- Drives the first reduction of a small toy gearbox from a brushed motor.
- Motor shaft: plain steel, 2.0 mm, standing 8 mm out of the motor's front face. A 1.6 mm high boss surrounds its foot.
- Mating gear: 28 teeth, module 0.5, 20 degrees, profile shift -0.35, centre distance 9.5 mm. Its teeth lie 4.6 to 6.8 mm from the motor's face.
- Reduction wanted: 2.8 to 1.
- The far end stands in a 7 mm window in the gearbox wall, which lies 7.0 to 8.4 mm from the motor's face.
- Speed up to 13,000 rpm; stall torque 0.0037 N m, in both directions.
- Silicone grease, indoors.
- 400,000 a year.

A reduction of 2.8 from 28 teeth means ten teeth, few enough to be undercut. I shift the profile by +0.35, which removes most of the undercut and balances the gear's -0.35, so the centre distance stays at 9.5 mm. The tip circle is 6.2 mm and clears the window by 0.4 mm all round.

At stall the tooth force is only 3.7 N mm / 2.5 mm = 1.5 N, so moulded acetal is enough.

The bore is 1.96 mm, a 0.04 mm press on the plain shaft, with about 1 mm of wall left under the tooth roots. The pinion is 5 mm long and goes on until it is flush with the shaft's end. That gives the press a simple stop, covers the mating teeth with more than 1 mm to spare on each side, and leaves 1.4 mm to the motor's boss. The pin gate sits on the end face, off the tooth flanks.

The part in CadQuery (millimetres):

```python
"""Pinion. Pressed on flush with the shaft's end, which stops the ram. z runs out along the shaft; the motor's front face lies at z = 27.4."""

import math
import cadquery as cq

LEAD_IN = 0.3
MODULE = 0.5
PRESSURE_ANGLE = 20
BACKLASH = 0.06
STAGES = [(10, 28), (10, 28), (10, 31)]  # teeth of pinion and wheel, from the motor on
SHIFT = 0.35  # of each pinion's profile; its wheel has as much less
ADDENDUM = 1.1  # in modules: long teeth keep a contact ratio of 1.2 with all the play taken up
DEDENDUM = 1.35
PINION_ADDENDUM = 1.2
MOTOR_Y = 27.4  # the can's front
PINION_L = 5
PINION_PRESS = 0.04  # on the motor's plain shaft
MOTOR_SHAFT_D = 2
MOTOR_SHAFT_L = 8


def polar(radius, degrees):
    return radius * math.cos(math.radians(degrees)), radius * math.sin(math.radians(degrees))


def gear(teeth, shift, z0, z1):
    """Involute teeth with a gap on +x."""
    pitch, pressure = MODULE * teeth / 2, math.radians(PRESSURE_ANGLE)
    base, root, tip = pitch * math.cos(pressure), pitch - MODULE * (DEDENDUM - shift), pitch + MODULE * min(ADDENDUM + shift, PINION_ADDENDUM)
    thick = (MODULE * (math.pi / 2 + 2 * shift * math.tan(pressure)) - BACKLASH) / (2 * pitch) + math.tan(pressure) - pressure
    start = max(base, root + 0.05)
    flank = [(r, math.degrees(thick - math.tan(a := math.acos(base / r)) + a)) for r in (start, start + 0.4 * (tip - start), tip)]
    step, half = 360 / teeth, flank[0][1]
    profile = cq.Workplane("XY", origin=(0, 0, z0)).moveTo(*polar(root, step / 2 - half))
    for k in range(teeth):
        at = step * (k + 0.5)
        rise, fall = [polar(r, at - a) for r, a in flank], [polar(r, at + a) for r, a in flank[::-1]]
        profile = (
            profile.lineTo(*rise[0])
            .threePointArc(rise[1], rise[2])
            .lineTo(*fall[0])
            .threePointArc(fall[1], fall[2])
            .lineTo(*polar(root, at + half))
            .lineTo(*polar(root, at + step - half))
        )
    return profile.close().extrude(z1 - z0)


PINION_END = MOTOR_Y + MOTOR_SHAFT_L
BORE_D = MOTOR_SHAFT_D - PINION_PRESS

pinion = (
    gear(STAGES[0][0], SHIFT, PINION_END - PINION_L, PINION_END)
    .faces("<Z")
    .workplane(origin=(0, 0, 0))
    .cskHole(BORE_D, BORE_D + 2 * LEAD_IN, 90)
)

result = pinion
```
